At the right wing tip of a drone this housing carries a propeller motor and joins it to the wing. From the floor under the mast (x forward, y left, z up) the propeller's axis lies at y = -540, z = 214; the motor sits on a 1.9 mm carrier whose rear face is at x = 145.1, with four 3.4 mm holes on a 49 mm circle at 45° and M3 button heads behind it on a 25 mm circle, and its 42 mm bell ends at x = 182, ahead of which the propeller's hub starts at x = 192. The 13.95 mm wing spar, swept 10° forward, ends at x = 127, y = -520, the wing's 1 mm skins end at y = -496 (leading edge at x = 161, chord 100, thickness 19, 2.5° nose up), a 63 x 56 mm tail cone joins at x = 90, thrust reaches about 40 N either way, the motor needs cooling air and leads from the wing, and 60 are built a year.

The motor must come out forwards, so the front stays open and a 4 mm firewall inside takes the carrier on four heat-set M3 inserts in 8.4 mm bosses. A 33 mm hole in its middle clears the motor's screw heads. Seven 9 mm holes round it pass air and the motor's leads.

A round shell, a wing stub and a slanted spar socket in one piece call for PA12 powder printing. The shell is 1.6 mm thick and ends at x = 184, 8 mm behind the propeller's hub, with at least 7 mm of air round the bell.

Thrust and motor weight go mainly into the spar, not the skins. The spar is bonded in a 14.2 mm bore over about 41 mm, partly in an 18 mm boss inside the shell, and a closed end sets its depth. A plug 16 mm long reaches into the wing and gives the skins a bond of their own. Behind the spar runs a 9 mm passage for the leads.

The model, in CadQuery:

```python
"""Nacelle right."""

import math
import cadquery as cq

FOIL_WALL = 1.0
BOND = 0.1
WING_Z, INCIDENCE = 214, 2.5
WING = ((352, 136, 127, 22), (496, 161, 100, 19))  # y, leading edge, chord, thickness
SPAR_X = 35
SPAR_SWEEP = 10
SPAR_D = 14
SPAR_TO = 528
WIRE_WAY = 9
WIRE_BEHIND = 17
PROP_Y = 540
NACELLE = ((90, 0, 31.5, 28), (115, 0, 34, 32), (140, 0, 35, 33.5), (165, 0, 33.5, 32.5), (184, 0, 30, 30))
TAIL_CONE = ((28, 13, 12, 2), (48, 7, 21, 13), (70, 2, 28, 22), (89.8, 0, 31.5, 28))
NACELLE_WALL = 1.6
TRACTION_X = 147
TRACTION_PCD, CROSS_PCD, FIREWALL_T = 25, 49, 4
PLATE = 1.9
FIREWALL_X = TRACTION_X - PLATE
CLEAR = {2.5: 2.9, 3: 3.4, 4: 4.5, 5: 5.5, 6: 6.6}
INSERT = (4, 5)
X, Y, Z = cq.Vector(1, 0, 0), cq.Vector(0, 1, 0), cq.Vector(0, 0, 1)


def polar(radius, angle):
    return cq.Vector(radius * math.cos(math.radians(angle)), radius * math.sin(math.radians(angle)), 0)


def block(x0, x1, y0, y1, z0, z1):
    return cq.Workplane("XY").box(x1 - x0, y1 - y0, z1 - z0, centered=False).translate((x0, y0, z0))


def rod(a, b, d):
    return cq.Workplane(obj=cq.Solid.makeCylinder(d / 2, (b - a).Length, a, b - a))


def smooth(points):
    return cq.Edge.makeSpline(points, parameters=list(range(len(points))))


def station(y):
    """Leading edge, chord and thickness of the wing at span y."""
    inner, tip = WING
    share = (y - inner[0]) / (tip[0] - inner[0])
    return (y, *(a + (b - a) * share for a, b in zip(inner[1:], tip[1:])))


def naca(u):
    """Half the thickness of a NACA four-digit section of thickness 1, at the share u of its chord."""
    return 5 * (0.2969 * math.sqrt(u) - 0.126 * u - 0.3516 * u ** 2 + 0.2843 * u ** 3 - 0.1036 * u ** 4)


CHORD_SHARES = [(k / 12) ** 2 for k in range(13)]


def foil_points(y, lead, chord, thick, inset):
    """The upper line of a section: the room inside the skins is a sharp airfoil, and the skin lies on it."""
    grow = FOIL_WALL - inset
    core = [
        cq.Vector(lead - FOIL_WALL - (chord - 2 * FOIL_WALL) * u, y, (thick - 2 * FOIL_WALL) * naca(u))
        for u in CHORD_SHARES
    ]
    ways = [Z, *((b - a).normalized() for a, b in zip(core, core[2:])), (core[-1] - core[-2]).normalized()]
    points = [p + Y.cross(t) * grow for p, t in zip(core, ways)]
    if grow < 0:
        points[-1] = core[-1] + X * (grow / ways[-1].z)
    return points


def foil(row, inset=0.0):
    """The edges of a section's upper half, from the leading to the trailing edge."""
    y, lead, chord, _ = row
    upper = smooth(foil_points(*row, inset))
    if inset > FOIL_WALL:  # ribs and plugs end short of the trailing edge
        upper = upper.trim(0, upper.paramAt(0.88))
        tail = cq.Vector(upper.endPoint().x, y, 0)
    else:
        tail = cq.Vector(lead - chord + inset, y, 0)
    return [upper, cq.Edge.makeLine(upper.endPoint(), tail)]


def airfoil(row, inset=0.0):
    return [edge for upper in foil(row, inset) for edge in (upper, upper.mirror("XY"))]


def panel(y0, y1, inset=0.0):
    """The wing from span y0 to y1 as a solid, ruled edge by edge."""
    root, end = airfoil(station(y0), inset), airfoil(station(y1), inset)
    walls = [cq.Face.makeRuledSurface(a, b) for a, b in zip(root, end)]
    caps = [cq.Face.makeFromWires(cq.Wire.assembleEdges(edges)) for edges in (root, end)]
    return cq.Workplane(obj=cq.Solid.makeSolid(cq.Shell.makeShell(walls + caps)).fix())


def pod_of(rows, inset=0.0, past=0.0):
    """A nacelle or its tail cone about the left propeller's axis."""
    rows = [(rows[0][0] - past, *rows[0][1:]), *rows[1:-1], (rows[-1][0] + past, *rows[-1][1:])]
    wires = [
        cq.Wire.makeEllipse(wide - inset, high - inset, cq.Vector(x, PROP_Y + out, WING_Z), X, Y)
        for x, out, wide, high in rows
    ]
    return cq.Workplane(obj=cq.Solid.makeLoft(wires))


def on_spar(s, behind=0.0):
    return cq.Vector(SPAR_X - behind, 0, WING_Z) + polar(1, 90 - SPAR_SWEEP) * s


def make_nacelle_left():
    tip = WING[-1][0]
    # the wing is turned about its spar to the angle of incidence
    stub = (
        panel(tip + BOND, tip + 28)
        .union(panel(tip - 16, tip + 2, FOIL_WALL + BOND))
        .translate((0, 0, WING_Z))
        .rotate(on_spar(0), on_spar(1), -INCIDENCE)
    )
    room = pod_of(NACELLE, NACELLE_WALL, 1)
    firewall = pod_of(NACELLE, NACELLE_WALL / 2).intersect(
        block(FIREWALL_X - FIREWALL_T, FIREWALL_X, 400, 600, 150, 280)
    )
    # the firewall's front face, round the propeller's axis
    front = cq.Workplane("YZ", origin=(FIREWALL_X, PROP_Y, WING_Z))
    cross = [polar(CROSS_PCD / 2, a) for a in (45, 135, 225, 315)]
    vents = [polar(CROSS_PCD / 2, a) for a in (0, 77, 103, 160, 200, 257, 283)]

    return (
        stub
        .cut(pod_of(TAIL_CONE, -0.3).translate((-5, 0, 0)))
        .cut(block(NACELLE[0][0] - 5.5, NACELLE[0][0] + 0.5, PROP_Y - NACELLE[0][2] - 0.3, 600, 150, 280))
        .union(pod_of(NACELLE))
        .cut(room)
        .union(firewall)
        .union(front.pushPoints(cross).circle(8.4 / 2).extrude(-8))
        .union(rod(on_spar(SPAR_TO - 22), on_spar(SPAR_TO + 2), SPAR_D + 4))
        .cut(rod(on_spar(SPAR_TO - 60), on_spar(SPAR_TO + BOND), SPAR_D + 2 * BOND))
        .cut(rod(on_spar(SPAR_TO - 60, WIRE_BEHIND), on_spar(SPAR_TO + 2, WIRE_BEHIND), WIRE_WAY))
        .cut(front.pushPoints(cross).circle(INSERT[0] / 2).extrude(-(INSERT[1] + 1.5)))
        .cut(front.pushPoints(cross).circle(CLEAR[3] / 2).extrude(-(INSERT[1] + 5)))
        .cut(front.circle((TRACTION_PCD + 8) / 2).extrude(-FIREWALL_T))
        .cut(front.pushPoints(vents).circle(9 / 2).extrude(-FIREWALL_T))  # cooling air and the phase leads
    )


result = make_nacelle_left().mirror("XZ")
```
